Between a gripper's air cylinder and its three jaws sits a piece on which three elbow levers rock, 120° apart. Heights count from its underside, which covers the jaws. Each lever is 3 mm thick and turns on a 3 mm pin, 11 mm from the axis and 6.5 up, with up to 155 N on the pin. Its 3 mm hub radius leads to a nose that reaches in to the central rod and rises to 12.4. The rod, 9.96 mm across, slides 8.3 mm and must be guided and sealed against 7 bar. The housing around it offers a seat 31 mm across and 11 high, then a gland 27.2 across and 2 high for an O-ring of 1.5 mm cord, an air inlet 26 across up to 15.2, and above that a 25 mm bore. A piston with a recess 15.4 across and 2.6 deep comes down to rest on this piece at 16.3, with up to 344 N. Three M2.5 screws come from below at radius 9, and two 2.5 mm dowels at radius 13, 32.5° past the second and third levers, locate the piece on the jaw housing. We build 1,000 a year.

Nearly everything here is round about the rod, so it is turned from 6061-T6 bar in two set-ups, then slotted. Hard anodising serves the sliding rod.

- Steps of 30.94, 24.8 and 15 mm fit the seat, the gland's O-ring and the piston's recess. The 24.8 mm step ends at 13.4, short of the bore, and squeezes that O-ring by 0.3 mm, which closes the cylinder. The 15 mm boss is the piston's stop, and it holds the rod's O-ring in a groove 12.5 mm across.
- Lever slots are 3.2 mm wide, cut from below. They are 9.9 high over the hubs and 12.6 near the rod, which clears the noses by 0.2 mm. The 0.8 mm roof left there bends at only about 6 MPa at 7 bar.
- Each pivot pin is pressed through both cheeks of its slot. It enters by a 3.5 mm hole and stops on a 2 mm one, through which it can be pushed out again for repair.

The model, in CadQuery:

```python
"""Lever carrier. Screwed to the jaw housing: it holds the pivots, guides and seals the rod, roofs the jaws and closes the cylinder."""

from math import atan2, cos, degrees, hypot, radians, sin
import cadquery as cq

JAWS = (0, 120, 240)  # directions of the three jaws and their levers, in degrees
BETWEEN = (60, 180, 300)
PITCH = {2: 0.4, 2.5: 0.45, 3: 0.5, 4: 0.7, 5: 0.8}
LEAD_IN = 0.3
EDGE = 0.2
JAW_HOUSING_H = 15
DOWEL_D = 2.5
DOWEL_L = 6
DOWEL_TIGHT = DOWEL_D - 0.02
PIVOT_X, PIVOT_Z = 11, 21.5
LEVER_SLOT = 3.2
PIVOT_D = 3
PIVOT_L = 12
BORE = 25
SEAT_D, SEAT_DEPTH = 31, 11
SOCKET_D = 10
CARRIER_D, CARRIER_FLANGE = SEAT_D - 0.06, SEAT_DEPTH - 0.2
CARRIER_SPIGOT_D, CARRIER_SPIGOT = BORE - 0.2, 13.4
CARRIER_BOSS_D, CARRIER_H = 15, 16.3
SEAL_GROOVE_D, SEAL_GROOVE_W, SEAL_GROOVE_AT = 12.5, 2, 13.4
HUB_SLOT_H, NOSE_SLOT_H, NOSE_SLOT_X = 9.9, 12.6, 9.8  # the nose's slot keeps its full width as far out as the lever rises into it
PIVOT_H, PIVOT_HOLE = PIVOT_Z - JAW_HOUSING_H, PIVOT_D - 0.02
PIVOT_ENTRY_D, PIVOT_PUSH_D = 3.5, 2  # a pin goes in by the wide hole, stops on the narrow one, and is pushed out through it
CARRIER_DOWEL = (11, 7)
CARRIER_THREAD = 6
CARRIER_SCREW_R = 9  # their heads lie in the jaw housing's underside


def polar(r, angle):
    return r * cos(radians(angle)), r * sin(radians(angle))


def turned(point, angle):
    return polar(hypot(*point), degrees(atan2(point[1], point[0])) + angle)


CARRIER_DOWELS = [turned(CARRIER_DOWEL, a) for a in JAWS[1:]]
CARRIER_SCREWS = [polar(CARRIER_SCREW_R, a) for a in BETWEEN]


def turn(workplane, points):
    """The half section revolved about the workplane's y axis."""
    return workplane.polyline(points).close().revolve(360, (0, 0, 0), (0, 1, 0))


def tap(points, size, thread):
    core = cq.Workplane("XY").pushPoints(points).circle((size - PITCH[size]) / 2).extrude(thread + 2.5 * PITCH[size])
    return core.union(cq.Workplane("XY").pushPoints(points).circle(size / 2).extrude(thread))


def ream(d, depth):
    core_r = (round(d, 1) - 0.2) / 2
    return turn(cq.Workplane("XZ"), [(0, 0), (d / 2 + EDGE, 0), (d / 2, EDGE), (d / 2, depth),
                                     (core_r, depth), (core_r, depth + 0.6), (0, depth + 0.6)])


def step(d, z, edge):
    """The chamfered upper edge of a turned diameter."""
    return [(d / 2, z - edge), (d / 2 - edge, z)]


CARRIER_OUTSIDE = [(CARRIER_D / 2 - EDGE, 0), (CARRIER_D / 2, EDGE), *step(CARRIER_D, CARRIER_FLANGE, LEAD_IN), (CARRIER_SPIGOT_D / 2, CARRIER_FLANGE),
                   *step(CARRIER_SPIGOT_D, CARRIER_SPIGOT, LEAD_IN), (CARRIER_BOSS_D / 2, CARRIER_SPIGOT), *step(CARRIER_BOSS_D, CARRIER_H, LEAD_IN)]
# the rod's bore with its seal groove, from the top down
CARRIER_INSIDE = [(SOCKET_D / 2, CARRIER_H),
                  (SOCKET_D / 2, SEAL_GROOVE_AT + SEAL_GROOVE_W), (SEAL_GROOVE_D / 2, SEAL_GROOVE_AT + SEAL_GROOVE_W),
                  (SEAL_GROOVE_D / 2, SEAL_GROOVE_AT), (SOCKET_D / 2, SEAL_GROOVE_AT),
                  (SOCKET_D / 2, LEAD_IN), (SOCKET_D / 2 + LEAD_IN, 0)]

carrier = turn(cq.Workplane("XZ"), CARRIER_OUTSIDE + CARRIER_INSIDE)

# lever slots
for reach, height in ((CARRIER_D / 2, HUB_SLOT_H), (NOSE_SLOT_X, NOSE_SLOT_H)):
    slot = cq.Workplane("XY").center(reach / 2, 0).slot2D(reach + LEVER_SLOT, LEVER_SLOT).extrude(height)
    for a in JAWS:
        carrier = carrier.cut(slot.rotate((0, 0, 0), (0, 0, 1), a))

# pivot holes, stepped from the entry to the push-out hole
pivot = turn(
    cq.Workplane("XY", origin=(PIVOT_X, -PIVOT_L / 2, PIVOT_H)),
    [(0, -CARRIER_D / 2), (PIVOT_ENTRY_D / 2, -CARRIER_D / 2), (PIVOT_ENTRY_D / 2, 0),
     (PIVOT_HOLE / 2 + EDGE, 0), (PIVOT_HOLE / 2, EDGE), (PIVOT_HOLE / 2, PIVOT_L),
     (PIVOT_PUSH_D / 2, PIVOT_L), (PIVOT_PUSH_D / 2, CARRIER_D), (0, CARRIER_D)],
)
for a in JAWS:
    carrier = carrier.cut(pivot.rotate((0, 0, 0), (0, 0, 1), a))

# screw and dowel holes in the underside
carrier = carrier.cut(tap(CARRIER_SCREWS, 2.5, CARRIER_THREAD))
for x, y in CARRIER_DOWELS:
    carrier = carrier.cut(ream(DOWEL_TIGHT, DOWEL_L / 2).translate((x, y, 0)))

result = carrier
```
